- Drives one rubber track of a slope mower. 1,000 a year.
- Datum: the shaft axis.
- Track: 60 mm pitch. Its cords, which set the pitch, lie 7.6 mm outside its inner face. Pockets in that face are 36 mm long, 18 wide and 10.5 deep.
- Hub: 36 mm pilot with a flat flange of 75 mm, tapped with four M8 on a 57 mm circle.
- Torque: 100 N m peak, both directions, at about 71 rpm.
- Room: a track wheel comes within 116.6 mm of the datum when the track is slack.
- Grit, mud and wet grass reach the teeth all the time.

Grit decides the material: 450 HB wear plate, laser-cut, 12.7 mm thick. That leaves 2.6 mm on each side in the track's pockets.

Eleven teeth give a pitch radius of 11 × 60 / 2π = 105 mm. Less the 7.6 mm to the cords, the track rides on a 97.4 mm circle, and 9 mm teeth reach 106.4 mm. Twelve would reach 116 mm and leave less than 1 mm to the wheel.

Peak pull is 100 / 0.105 = 952 N. A tooth is 24 mm wide at its root, so even with the force at the tip, bending is about 7 MPa; wear sets its life. Teeth taper to 12 mm with rounded tips, to enter and leave the pockets freely in both directions.

The bore is 36.6 mm, which slips over the pilot. Four 9 mm bolt holes are drilled. Six 40 mm holes take out weight and let mud through, with 24 mm spokes between them.

The model, in build123d:

```python
"""Sprocket."""

import math
from itertools import pairwise
from build123d import *

SPROCKET_T = 12.7
CLEAR = {3: 3.4, 4: 4.5, 5: 5.5, 6: 6.6, 8: 9, 10: 11, 12: 13}
CUT_PLAY = 0.6  # of the laser-cut bore on the hub's pilot
CORD_DEPTH = 7.6
TOOTH_H = 9
TEETH = 11
TRACK_PITCH = 60
SPROCKET_R = TEETH * TRACK_PITCH / math.tau - CORD_DEPTH
HUB_D = 36
HUB_PCD = 57


def outline(points):
    """A flat face through corners (x, y) or (x, y, radius)."""
    corners, edges, ends = [Vector(p[0], p[1]) for p in points], [], []
    for k, point in enumerate(points):
        here = corners[k]
        if len(point) == 2:
            ends.append((here, here))
            continue
        back, ahead = (corners[k - 1] - here).normalized(), (corners[(k + 1) % len(points)] - here).normalized()
        half = math.acos(back.dot(ahead)) / 2
        reach, crown = point[2] / math.tan(half), point[2] / math.sin(half) - point[2]
        ends.append((here + back * reach, here + ahead * reach))
        edges.append(Edge.make_three_point_arc(ends[-1][0], here + (back + ahead).normalized() * crown, ends[-1][1]))
    edges += [Edge.make_line(a[1], b[0]) for a, b in pairwise(ends + ends[:1]) if (a[1] - b[0]).length > 1e-6]
    face = Face(Wire.combine(edges)[0])
    return face if face.normal_at().Z > 0 else -face


with BuildPart() as plate:
    with BuildSketch():
        Circle(SPROCKET_R)
        with PolarLocations(SPROCKET_R, TEETH):
            add(outline([(-3, -14), (TOOTH_H, -6, 3), (TOOTH_H, 6, 3), (-3, 14)]))
        with PolarLocations(64, 6):
            Circle(20, mode=Mode.SUBTRACT)
        with PolarLocations(HUB_PCD / 2, 4, 45):
            Circle(CLEAR[8] / 2, mode=Mode.SUBTRACT)
        Circle((HUB_D + CUT_PLAY) / 2, mode=Mode.SUBTRACT)
    extrude(amount=SPROCKET_T / 2, both=True)

result = plate.part
```
